Each ankle of a 30 kg walking robot pitches in two ball bearings, one on either side of the foot's midline. You are designing the carrier that hangs a bearing from the shank. Four go into a robot, 120 a year, all alike.

- Bearing: 10 × 22 × 6 mm. Its inner end lies 20 mm from the midline, against the shaft's shoulder.
- Mounting face on the shank: 21 mm from the midline, facing outward, with M4 screw places 31 and 45 mm above the bearing's axis, 8 mm in front of and behind it. The face is flat over at least 30 mm from front to back, and from 25 to 51 mm above the axis.
- When the foot rolls fully, its cover comes up to 15 mm below the axis.
- Worst load: 1,000 N on the bearing, along the shank, reversing as it walks.

The bearing must not creep in its seat. Dry rooms.

Little metal fits round the bearing, since the foot's cover rises to 15 mm below the axis. I take a 14 mm outer radius, which leaves 3 mm of wall beside the 22 mm bearing, and choose 7075-T6 for that thin ring.

It is a 6 mm plate, milled in two set-ups. The seat is 22.03 mm across and 5 mm deep, so the 6 mm bearing stands 1 mm proud and meets the shaft's shoulder before the ear can rub. Behind it a 1 mm lip with a 19 mm hole stops the outer ring. Retaining compound keeps the ring from creeping.

Across the bearing, the ring's two sides and the lip give about 39 mm²: 1,000/39 = 26 MPa.

Upward the ear widens to 30 mm and ends 51 mm above the axis, with four 4.5 mm holes for the screws. It has no left or right form.

The model, in CadQuery:

```python
"""Ankle ear. About the ankle's pitch axis, x up the shank. z = 0 is the face that lies on the shank, 21 mm from the foot's midline; z points to the midline."""

import math
import cadquery as cq

CLOSE = 0.03  # on the diameter, for a seat that centres
LEAD_IN = 0.5
CLEAR = {2: 2.4, 2.5: 2.9, 3: 3.4, 4: 4.5, 5: 5.5, 6: 6.6}


def both(*points):
    """Each point and its mirror image in the first coordinate."""
    return [(s * a, b) for a, b in points for s in (1, -1)]


ANKLE_BEARING = dict(bore=10, od=22, width=6, split=13.8, proud=1)  # 6900; it stands proud of its seat, toward the foot's midline
EAR_T = 6
EAR_R = 14
EAR_SCREWS = both((8, 31), (8, 45))
ANKLE_BLOCK = (30, 25, 51)  # the shank's mounting face: width from front to back, from and to above the axis


def keyhole(r, length, half, plane="XY"):
    """A circle about the origin and the tangents from it to a square end at x = length."""
    a = math.atan2(half, length) + math.acos(r / math.hypot(length, half))
    touch = (r * math.cos(a), r * math.sin(a))
    return (
        cq.Workplane(plane)
        .moveTo(*touch)
        .threePointArc((-r, 0), (touch[0], -touch[1]))
        .lineTo(length, -half)
        .lineTo(length, half)
        .close()
    )


def bearing_seat(body):
    """A bore with a lead-in."""
    return (
        body.pushPoints([(0, 0)])
        .cboreHole(
            ANKLE_BEARING["od"] - 3,
            ANKLE_BEARING["od"] + CLOSE,
            ANKLE_BEARING["width"] - ANKLE_BEARING["proud"],
        )
        .faces(">Z")
        .edges("%CIRCLE")
        .edges(cq.selectors.RadiusNthSelector(0))
        .chamfer(LEAD_IN)
    )


part = keyhole(EAR_R, ANKLE_BLOCK[2], ANKLE_BLOCK[0] / 2).extrude(-EAR_T)
part = bearing_seat(part)
part = part.pushPoints([(z, y) for y, z in EAR_SCREWS]).hole(CLEAR[4])

result = part
```
